Closes the back of an outer-rotor motor and carries its magnets. Sizes in mm, heights from the back face, angles from +x.

On top it meets a hub's 59.94 spigot, ending at 15.3, and a bearing ring of 60 bore, underside at 17.7. Six M4 x 16 cap screws (30°, then every 60°) and a 3 x 8 pin (15°) join them on a 54 circle. A load may bolt to the back with M4 at 0° and every 60°.

Outside sits a steel ring, 129.2 bore, 135.2 across, from 7 up, with 40 magnets 7.5 wide inside it, from 11.6 to 21.6. Fixed parts: core 124 across from 11.7 up, coils from 9.9 (both up to 1 lower where the core's sheets and varnish run thick), bearing clamp 64.5 to 94.6 across from 6.9.

Magnets pull it on with 250 N over a 0.5 gap. Cooling air and 40 mm cables pass through. 4.1 N m, 90 °C, 300 yearly.

Light, non-magnetic 6061-T6 suits a part that turns beside magnets. Rim, hub recess and 45 mm bore are turned in one chucking; the magnet seats are milled and the holes drilled.

A 64 mm boss rises to 17.7 and supports the bearing ring. It begins to enter the clamp's bore 0.9 mm before the magnets reach the core, and its 0.25 mm side play is half the air gap, so a plate let in level keeps the magnets off the teeth. The boss alone fails with a thick core: one that starts at 10.7 meets the magnets 0.1 mm before the boss enters, and they could snap against the teeth. The plate is therefore let in along a 44.97 mm arbor through its bore and the hub's, which is drawn out once the cap screws are in. The arbor stands 30 mm out of the hub. Magnets reach a thick core 10.9 mm before the plate is home, when its back is 15.3 + 10.9 = 26.2 mm from the hub, so its whole bore is guided by then. Both bores are 45 H7, at most 45.025: 0.0275 mm of side play a side lets the arbor lean 0.055 mm over the hub's 14.4 mm of bore. The middle of the plate's bore is then 25.9 mm from the middle of the hub's, so a level plate strays at most about 0.055 x 25.9 / 14.4 = 0.1 mm from the hub's axis, in a gap of 0.5. The hub's designer is asked for this bore, turned in one chucking with the bearing's seat. Three M4 threads on an 82 mm circle take jacking screws that push on the clamp.

The 4 mm web stays 0.9 mm under the clamp and has 24 vents of 8 mm. The rim, 129.1 mm across, leaves 0.05 mm a side for glue. A pressed steel ring would be strained as the aluminium warms. Forty seats, 7.6 mm wide and 1 mm deep, space the magnets. Counterbores 5.5 mm deep sink the 4 mm screw heads.

The model, in CadQuery:

```python
"""Back plate."""

import math
import cadquery as cq

MOTOR_D, MOTOR_H, BORE = 135.2, 30.7, 45  # the bore is H7, for the arbor that guides the plate in
EDGE, LEAD_IN = 0.3, 0.5  # chamfers
M4_CLEAR = 4.2
MOUTH = 0.3  # a thread's mouth is countersunk so much wider
BEARING_ID = 60
BEARING_B = 10
BEARING_TOP = MOTOR_H - 3
BEARING_Z = BEARING_TOP - BEARING_B
SHEET = 0.35
SHEETS = 28
STACK, CORE_TOP = SHEET * SHEETS, 21.5
CORE_Z = CORE_TOP - STACK
HUB_D = 64
JOINT_Z = 15
HUB_PCD, HUB_HOLES = 54, 6
HUB_THREAD_FIRST = 180 / HUB_HOLES
HEAD_BORE_D, HEAD_BORE_DEPTH = 7.4, 5.5
DOWEL_D = 3
DOWEL_ANGLE = 15
DOWEL_DEPTH = 5.5
DOWEL_CORE = 2.8
DOWEL_DRILL = 6.2
DOWEL_TIGHT = DOWEL_D - 0.02
WEB_Z, WEB_TOP, PLATE_EDGE_Z, WEB_D = 2, 6, 5, 128
JACKS, JACK_PCD, JACK_FIRST = 3, 82, 15  # M4 threads for jacking screws, which bear on the retainer
VENTS, VENT_D, VENT_PCD = 24, 8, 106  # too small for a finger
RING_ID = 129.2
RING_Z = 7
RIM_ID, RIM_D = 125.2, RING_ID - 0.1  # bond line: the warm aluminium would overstrain a pressed ring
POLES = 40
MAGNET_W = 7.5
MAGNET_T = 2
MAGNET_L = 10
MAGNET_Z = CORE_Z + (STACK - MAGNET_L) / 2
MAGNET_SEAT_W, MAGNET_SEAT_DEPTH = MAGNET_W + 0.1, 1
RIM_TOP = MAGNET_Z + MAGNET_SEAT_DEPTH


def turned(x, y, angle):
    """The point x, y turned about the axis."""
    c, s = math.cos(math.radians(angle)), math.sin(math.radians(angle))
    return x * c - y * s, x * s + y * c


def half_section(corners):
    """The sketch to revolve about z, from corners (diameter, z) or (diameter, z, chamfer)."""
    points = []
    for k, (d, z, *size) in enumerate(corners):
        corner = cq.Vector(d / 2, z)
        if size:
            for near_d, near_z, *_ in (corners[k - 1], corners[(k + 1) % len(corners)]):
                along = (cq.Vector(near_d / 2, near_z) - corner).normalized()
                points.append(corner + along * size[0])
        else:
            points.append(corner)
    return cq.Workplane("XZ").polyline(points).close()


def level(z):
    """The workplane at height z, for holes drilled downwards."""
    return cq.Workplane("XY", origin=(0, 0, z))


def from_below(z):
    """The workplane at height z, for holes drilled upwards; its y axis and its angles run backwards."""
    return cq.Workplane(cq.Plane(origin=(0, 0, z), xDir=(1, 0, 0), normal=(0, 0, -1)))


plate = half_section([(BORE, 0, EDGE), (HUB_D, 0, EDGE), (HUB_D, WEB_Z), (WEB_D, WEB_Z), (MOTOR_D, PLATE_EDGE_Z), (MOTOR_D, RING_Z, EDGE), (RIM_D, RING_Z),
                      (RIM_D, RIM_TOP, LEAD_IN), (RIM_ID, RIM_TOP), (RIM_ID, WEB_TOP), (HUB_D, WEB_TOP), (HUB_D, BEARING_Z, EDGE), (BEARING_ID, BEARING_Z, EDGE),
                      (BEARING_ID, JOINT_Z), (BORE, JOINT_Z, EDGE)]).revolve(360, (0, 0, 0), (0, 1, 0))

# seats that space the magnets
seats = (
    level(MAGNET_Z)
    .polarArray((RIM_ID + RIM_D) / 4, 0, 360, POLES)
    .rect(2 * MAGNET_T, MAGNET_SEAT_W)
    .extrude(MAGNET_SEAT_DEPTH)
)
plate = plate.cut(seats)

plate = plate.copyWorkplane(level(WEB_TOP)).polarArray(VENT_PCD / 2, 0, 360, VENTS).hole(VENT_D)

# M4, to let the cup in and draw it off
plate = (
    plate.copyWorkplane(from_below(WEB_Z))
    .polarArray(JACK_PCD / 2, -JACK_FIRST, 360, JACKS)
    .cskHole(4, 4 + MOUTH, 90, WEB_TOP - WEB_Z)
)

# M4, for a load on the back face
plate = (
    plate.copyWorkplane(from_below(0))
    .polarArray(HUB_PCD / 2, 0, 360, HUB_HOLES)
    .cskHole(4, 4 + MOUTH, 90, JOINT_Z)
)
plate = (
    plate.copyWorkplane(from_below(0))
    .polarArray(HUB_PCD / 2, -HUB_THREAD_FIRST, 360, HUB_HOLES)
    .cboreHole(M4_CLEAR, HEAD_BORE_D, HEAD_BORE_DEPTH, JOINT_Z)
)

dowel = turned(HUB_PCD / 2, 0, DOWEL_ANGLE)
plate = (
    plate.copyWorkplane(level(JOINT_Z))
    .pushPoints([dowel])
    .cskHole(DOWEL_TIGHT, DOWEL_D + 2 * EDGE, 90, DOWEL_DEPTH)
)
plate = plate.copyWorkplane(level(JOINT_Z)).pushPoints([dowel]).hole(DOWEL_CORE, DOWEL_DRILL)

result = plate
```
